Two steel fingers of a laboratory gripper squeeze a well plate or vial rack from opposite sides with 29 N, and must hold 1 kg by friction alone; each needs a gripping surface. The finger's flat face is 48 mm wide and 9 mm high from its sole, with 1 mm corner radii, and between neighbouring plates there are 4.7 mm of room in front of it, which must also leave clearance on the way down. The vial racks have pockets 51 × 11 mm and 1 mm deep that receive the finger, whose steel must not touch them. Surfaces are wiped with alcohol, and 80 pieces are needed a year.

Holding 9.8 N with 29 N on two faces needs a friction of at least 9.8/(2·29) = 0.17. Bare steel on smooth plastic is too close to that, so the pad is rubber: at 0.6 the pair holds 35 N. EPDM stands up to wiping with alcohol.

The outline repeats the finger's face, 48 × 9 mm with 1 mm corners, which gives the most area and leaves no lip to peel. The pressure is only 29/432 = 0.07 MPa.

The thickness is 1.5 mm. It exceeds the 1 mm pocket, so the steel stays 0.5 mm off the rack, and 3.2 mm of the 4.7 mm of room stay free as clearance. A plain outline in one thickness is cut from sheet, without a mould.

The model, in CadQuery:

```python
"""Finger pad."""

import cadquery as cq

FINGER_W = 48
FINGER_H = 9
PAD_T = 1.5

result = (
    cq.Workplane("XY")
    .box(FINGER_W, PAD_T, FINGER_H, centered=(True, False, False))
    .edges("|Y")
    .fillet(1)
)
```
